This shell closes a round floor robot from above and forms its rear side. From the robot's centre and floor, it is screwed to posts ending at z = 60 at (±116, -87), (±141, 47) and (±58, 135). Top panels of radius 150.5 lie on it at z = 74; four magnets, 6 x 2 mm, at (±82, 8) and (±70, 118) hold the rear one, whose own magnets hang in 9 mm bosses down to z = 72.4. The panels leave an 83 mm hole at (0, -49). The front one pinches a silicone key pad: its keys, 13.5 mm wide with round ends, follow a radius of 115 to 9 degrees either side of the nose, and a flange 2.5 mm wider all round lies 0.9 mm deep in the deck. A laser scanner hangs at z = 62 from (±31, -77) and (±31, -21), and its 72 mm turret passes through at (0, -49). A dust bin lifts out, 128 mm wide from y = -6.5 to 52, then 92 mm at y = 72. A flap 16 mm wide, centred at x = 32.5, stands 1 mm proud of its rear wall. A bumper covers the front half; its lip has an inner radius of 155 and moves 3 mm rearward. At the tail a panel 95 mm wide at z = 69, wider below, fills the side. The brush frame must stop with its crown at z = 47.6, y = -14, pushing up with 33 N. We need 60,000 a year.

A deck, a skirt and all the hanging bosses in one ABS moulding keep scanner, bin and panels in line. The deck is 2.2 mm thick, with its top at z = 74 for the panels.

The skirt, 2.5 mm thick, runs only round the rear half. In front the deck ends at a radius of 150.5 mm: the bumper's lip comes in to 152 when pushed, so 1.5 mm remains.

Bosses reach down to the six posts and to the scanner's ears, so the scanner is fixed to the same piece that its turret passes through. Two ribs, 8 x 2.2 mm, stop the brush frame at its highest point. They stand at x = -50 and 22, so of 33 N at the middle the nearer takes 23 N: about 1.8 MPa at its tip, which the draft has thinned. That is little for ABS. The magnets sit in blind pockets 2 mm deep, at the foot of 1.7 mm recesses for the rear panel's bosses.

The tail opening widens downward by 3.5 degrees at each side, so the mould's halves can shut on its slanted edges. Slides form only the skirt's two upright ends.

The model, in CadQuery:

```python
"""Top shell."""

import math
import cadquery as cq

DRAFT = 0.6
SHUT_OFF = 3.5  # degrees, on edges along which the mould's halves shut on each other
PILOT = 2.3
BOSS = 6.5
BOND = 0.06  # the play of a glued seat
RIM = 77
PLATE_R = 150.5
DECK = 71.8
PLATE = 74
PLATE_TOP = 76
SKIRT_R, SKIRT_IN, SKIRT_LOW, SKIRT_START = 159.3, 156.8, 16.5, 19
TURRET = (0, -49)
DISH_R = 41.5
BUTTON_R = 115
BUTTON_WIDE = 13.5
BUTTON_HALF = 9
REAR_FLOOR = 19.5
PILLARS, PILLAR_TOP = [(116, -87), (141, 47), (58, 135)], 60  # each on both sides
BATTERY_SCREW = (77.3, -58)
LIDAR_SCREW = (31, 28)
LIDAR_Z = 62
LID_MAGNETS = [(82, 8), (70, 118)]
ROLLER = (-14, 20)
TUNNEL = (21, 22.6)
FRAME_PIVOT = (BATTERY_SCREW[1], 24)
FRAME_RISE = 6.5
FRAME_POSTS = (-50, 22)
BIN_HALF = 64
BIN_REAR_HALF = 46
BIN_Y = (-6.5, 13, 72)
BIN_CORNER_Y = 52
DUST_PORT = (24, 41, 26, 58)
PANEL_HALF = 47.7
PANEL_TOP = 68.8

SLOPE = math.tan(math.radians(DRAFT))


def polar(r, angle, at=(0, 0)):
    return at[0] + r * math.cos(math.radians(angle)), at[1] + r * math.sin(math.radians(angle))


def swung(point, about, angle):
    return polar(math.dist(point, about), math.degrees(math.atan2(point[1] - about[1], point[0] - about[0])) + angle, about)


def mirrored(*points):
    """Each point, and its image on the other side of x = 0."""
    return [(side * x, y) for x, y in points for side in (1, -1)]


def level(z, at=(0, 0)):
    return cq.Workplane("XY", origin=(*at, z))


def turned(*profile, at=(0, 0)):
    """Revolves the outline (radius, z) about an upright axis."""
    return cq.Workplane("XZ", origin=(*at, 0)).polyline(profile).close().revolve(360, (0, 0, 0), (0, 1, 0))


def discs(d, places, start, end):
    return level(start).pushPoints(places).circle(d / 2).extrude(end - start)


def bosses(body, places, foot, top):
    """Screw bosses that hang from level foot and are cored from their top."""
    height = foot - top
    boss = cq.Solid.makeCone(BOSS / 2, BOSS / 2 + height * SLOPE, height)
    body = body.union(level(top).pushPoints(places).eachpoint(lambda loc: boss.moved(loc), True))
    return body.cut(discs(PILOT, places, top, top + min(height - 0.5, 4.5 * PILOT)))


LIDAR_SCREWS = [(TURRET[0] + i * LIDAR_SCREW[0], TURRET[1] + k * LIDAR_SCREW[1]) for i in (1, -1) for k in (1, -1)]


def bin_opening(start, end, grow=0):
    half = [
        (BIN_HALF + grow, BIN_Y[0] - grow),
        (BIN_HALF + grow, BIN_CORNER_Y + 0.4 * grow),
        (BIN_REAR_HALF + 0.45 * grow, BIN_Y[2] + grow),
    ]
    outline = half + [(-x, y) for x, y in half[::-1]]
    return level(start).polyline(outline).close().extrude(end - start).edges("|Z").fillet(4 + grow)


def button_opening(start, end, grow=0):
    """Part of a ring, with round ends."""
    r = BUTTON_WIDE / 2 + grow
    r0, r1 = BUTTON_R - r, BUTTON_R + r
    a0, a1 = -90 - BUTTON_HALF, -90 + BUTTON_HALF
    return (
        level(start)
        .moveTo(*polar(r0, a0))
        .threePointArc(polar(r0, -90), polar(r0, a1))
        .threePointArc(polar(r, a1 + 90, polar(BUTTON_R, a1)), polar(r1, a1))
        .threePointArc(polar(r1, -90), polar(r1, a0))
        .threePointArc(polar(r, a0 - 90, polar(BUTTON_R, a0)), polar(r0, a0))
        .close()
        .extrude(end - start)
    )


PANEL_FOOT = PANEL_HALF + (PANEL_TOP - SKIRT_LOW) * math.tan(math.radians(SHUT_OFF))


def panel_window():
    """The skirt's opening for the rear panel, which widens downward."""
    return level(SKIRT_LOW, (0, 155)).rect(2 * PANEL_FOOT + 0.6, 40).extrude(PANEL_TOP + 0.2 - SKIRT_LOW, taper=SHUT_OFF)


# plate and skirt
shell = (
    turned(
        (0, DECK), (SKIRT_IN - 0.58, DECK), (SKIRT_IN, SKIRT_LOW), (SKIRT_R, SKIRT_LOW), (SKIRT_R - 0.63, RIM),
        (155, RIM), (154.55, RIM - 0.4), (154.2, PLATE), (0, PLATE),
    )
    .faces(">Z")
    .edges(cq.selectors.RadiusNthSelector(-1))
    .fillet(1.2)
)

# the skirt's ends
shell = shell.union(
    level(DECK)
    .pushPoints(mirrored(((152.7 + 157) / 2, SKIRT_START + 0.8)))
    .rect(157 - 152.7, 3.6)
    .extrude(REAR_FLOOR + 0.3 - DECK, taper=DRAFT)
)

# no skirt at the front
drop = RIM - SKIRT_LOW
front = (
    cq.Workplane("YZ")
    .polyline([(-170, RIM), (-170, SKIRT_LOW), (SKIRT_START + drop * SLOPE, SKIRT_LOW), (SKIRT_START, RIM)])
    .close()
    .extrude(170, both=True)
    .cut(cq.Workplane(obj=cq.Solid.makeCone(PLATE_R - drop * SLOPE, PLATE_R, drop, cq.Vector(0, 0, SKIRT_LOW))))
)
shell = shell.cut(front)

# the turret's dish
shell = shell.union(
    turned(
        (36.3, PLATE - 1), (DISH_R - 0.2, PLATE - 1), (DISH_R - 0.2, PLATE_TOP), (DISH_R - 1, PLATE_TOP), (36.3, PLATE + 0.2),
        at=TURRET,
    )
)

shell = shell.union(discs(12, mirrored(*LID_MAGNETS), DECK, DECK - 3))
shell = bosses(shell, mirrored(*PILLARS), DECK, PILLAR_TOP)
shell = bosses(shell, LIDAR_SCREWS, DECK, LIDAR_Z)

# the brush frame's upper stops
y, z = swung(ROLLER, FRAME_PIVOT, FRAME_RISE)
shell = shell.union(
    level(DECK).pushPoints([(x, y) for x in FRAME_POSTS]).rect(8, 2.2).extrude(z + TUNNEL[1] - DECK, taper=DRAFT)
)

# short ribs inside the rear skirt
ring = turned((152, DECK), (153.8, DECK), (153.8 - 8 * SLOPE, DECK - 8), (152 + 8 * SLOPE, DECK - 8))
for a in (70, 107):
    wedge = (
        level(DECK)
        .polyline([polar(140, a), polar(165, a), polar(165, a + 3), polar(140, a + 3)])
        .close()
        .extrude(-8, taper=DRAFT)
    )
    shell = shell.union(ring.intersect(wedge))

# openings for the turret, the bin and the button
shell = shell.cut(discs(72.6, [TURRET], DECK - 1, PLATE_TOP))
shell = shell.cut(bin_opening(DECK - 1, PLATE_TOP, 0.5))
port_x0, port_x1 = DUST_PORT[0] - 1, DUST_PORT[1] + 1
port_y0, port_y1 = BIN_Y[1], BIN_Y[2] + 1.5
shell = shell.cut(
    level(DECK - 1, ((port_x0 + port_x1) / 2, (port_y0 + port_y1) / 2))
    .rect(port_x1 - port_x0, port_y1 - port_y0)
    .extrude(PLATE_TOP - DECK + 1)
    .edges("|Z")
    .fillet(0.5)
)  # the bin's flap passes too
shell = shell.cut(button_opening(DECK - 1, PLATE_TOP, 0.2))
shell = shell.cut(button_opening(PLATE - 0.9, PLATE, 2.7))

# seats of the lid's magnets
shell = shell.cut(discs(9.8, mirrored(*LID_MAGNETS), PLATE, PLATE - 1.7))
shell = shell.cut(discs(6 + BOND, mirrored(*LID_MAGNETS), PLATE, PLATE - 3.7))

shell = shell.cut(panel_window())

result = shell
```
